The inner band of a snow vehicle's track, which keeps the track on its wheels and takes the drive.

- The track is endless: 70 cleats at 11.5 mm pitch, round two axles 299 mm apart, with a pitch radius of 32.9 mm.
- Two belts, 16 wide and 1 thick, run 17.5 mm either side of the track's middle. The band is held to them and to the cleats at every pitch.
- Road wheels, sprocket and, at the other end, the idler wheel are 10 mm wide and run in the middle, on a radius of 29.9 mm at the ends.
- The sprocket has 18 gaps, 5.6 mm wide at the root; its teeth reach a radius of 32.9 mm.
- Drive pull: 36 N at worst.
- Wet snow, -10 °C, constant bending.
- 20 a year.

Seventy loose guides would each need placing to pitch. Printed whole in PA12 powder, the band comes out endless and at pitch, about 366 mm long.

Each guide is a 42 mm crosspiece, drilled for a rivet through each belt. Its 3.6 mm bar drops into the sprocket's gaps. Horns that reach 7.5 mm in from the belts flank the wheels with 0.4 mm of play.

Two rails, 2.4 × 0.8 mm, join the guides. They start 5.6 mm from the middle, just outside the 10 mm sprocket, and lie in the belts' plane, where the length hardly changes in a bend. A neck only 1.2 mm long holds them at each guide, so they flex over 10.3 of every 11.5 mm: 0.4 / 29.5 = 1.4% strain.

If one guide took all 36 N, its 1.2 mm flange would see about 37 MPa, and its bar about 42 MPa beside the sprocket, where it is undercut for the rails. That is close to the 48 MPa or so at which printed PA12 breaks, but several teeth share the pull. Bending life in the cold needs a test.

The part in CadQuery (millimetres):

```python
"""Guide band. A track's wheel guides, joined to an endless chain by two thin rails that bend between them. The rails lie in the belts' plane and keep the pitch."""

import math
import cadquery as cq

PITCH, CLEATS, SPROCKET_TEETH = 11.5, 70, 18
BELT_W, BELT_T = 16, 1
BELT_X = (-58.5, -38.5, -17.5, 17.5, 38.5, 58.5)
BELT_R = SPROCKET_TEETH * PITCH / (2 * math.pi)
RUN = (CLEATS - SPROCKET_TEETH) * PITCH / 2
RIVET_HOLE = 1.7
GUIDE_L, GUIDE_W, GUIDE_T, GUIDE_BAR, HORN_H, GUIDE_PLAY, GUIDE_RAIL = 42, 5, 1.2, (3.6, 2.5), 7.5, 0.4, (2.4, 0.8)
GUIDE_RAIL_X, GUIDE_NECK, GUIDE_GAP = 5.6, 1.2, 0.5
WHEEL_W = 10
SIDES = (1, -1)


def block(xs, ys, zs):
    center = tuple(sum(v) / 2 for v in (xs, ys, zs))
    return cq.Workplane(origin=center).box(*(abs(b - a) for a, b in (xs, ys, zs)))


def frustum(*levels):
    """Lofts rectangles that lie about y = 0, each given as (z, x from, x to, width)."""
    wires = [cq.Workplane(origin=((a + b) / 2, 0, z)).rect(abs(b - a), width).val() for z, a, b, width in levels]
    return cq.Workplane(obj=cq.Solid.makeLoft(wires, True))


SADDLE_X = BELT_X[3] - BELT_W / 2 - 0.5


def station(k):
    """The k-th cleat's seat on the outside of the belts, from the idler's axis; z looks outward."""
    s, half = (k + 0.5) * PITCH, math.pi * BELT_R
    if s < RUN:
        y, angle = RUN - s, 0
    elif s < RUN + half:
        y, angle = 0, math.degrees((s - RUN) / BELT_R)
    elif s < 2 * RUN + half:
        y, angle = s - RUN - half, 180
    else:
        y, angle = RUN, 180 + math.degrees((s - 2 * RUN - half) / BELT_R)
    return cq.Location((0, y, 0), (1, 0, 0), angle) * cq.Location((0, 0, BELT_R + BELT_T / 2))


def wheel_guide():
    """Backs the two middle belts, on z = 0. Its bar takes the wheels and the sprocket's teeth, and bears on the cleat between the belts; its horns flank the wheels."""
    (bar, deep), lane = GUIDE_BAR, WHEEL_W / 2 + GUIDE_PLAY
    flange = GUIDE_W - (GUIDE_W - bar) * GUIDE_T / deep
    inner, outer = GUIDE_RAIL_X - GUIDE_GAP, GUIDE_RAIL_X + GUIDE_RAIL[0] + GUIDE_GAP
    part = (
        frustum((0, -GUIDE_L / 2, GUIDE_L / 2, GUIDE_W), (-GUIDE_T, -GUIDE_L / 2, GUIDE_L / 2, flange))
        .union(block((-inner, inner), (-GUIDE_W / 2, GUIDE_W / 2), (0, BELT_T)))
        .union(frustum((-GUIDE_T, -SADDLE_X, SADDLE_X, flange), (-deep, 0.6 - SADDLE_X, SADDLE_X - 0.6, bar)))
    )
    for s in SIDES:
        part = part.union(
            frustum((-deep, s * lane, s * (SADDLE_X - 0.6), bar), (-HORN_H, s * (lane + 0.7), s * (lane + 2), bar - 1.2))
        ).cut(block((s * inner, s * outer), (-GUIDE_W / 2, GUIDE_W / 2), (-GUIDE_GAP, 0)))
    # only this neck holds the rails, so they bend over nearly the whole pitch
    part = part.union(block((-SADDLE_X, SADDLE_X), (-GUIDE_NECK / 2, GUIDE_NECK / 2), (-GUIDE_GAP, BELT_T)))
    rivets = cq.Workplane().pushPoints([(x, 0) for x in BELT_X[2:4]]).circle(RIVET_HOLE / 2).extrude(-GUIDE_T)
    return part.cut(rivets)


wide, thick = GUIDE_RAIL


def rail(x):
    outside, inside = 2 * BELT_R + thick, 2 * BELT_R - thick
    return (
        cq.Workplane("YZ", origin=(x, RUN / 2, 0))
        .slot2D(RUN + outside, outside)
        .moveTo(0, 0)
        .slot2D(RUN + inside, inside)
        .extrude(wide)
    )


guide = wheel_guide().val()
guides = [guide.moved(station(k) * cq.Location((0, 0, -BELT_T))) for k in range(CLEATS)]
rails = rail(GUIDE_RAIL_X).union(rail(-GUIDE_RAIL_X - wide))

result = rails.union(cq.Workplane().newObject(guides))
```
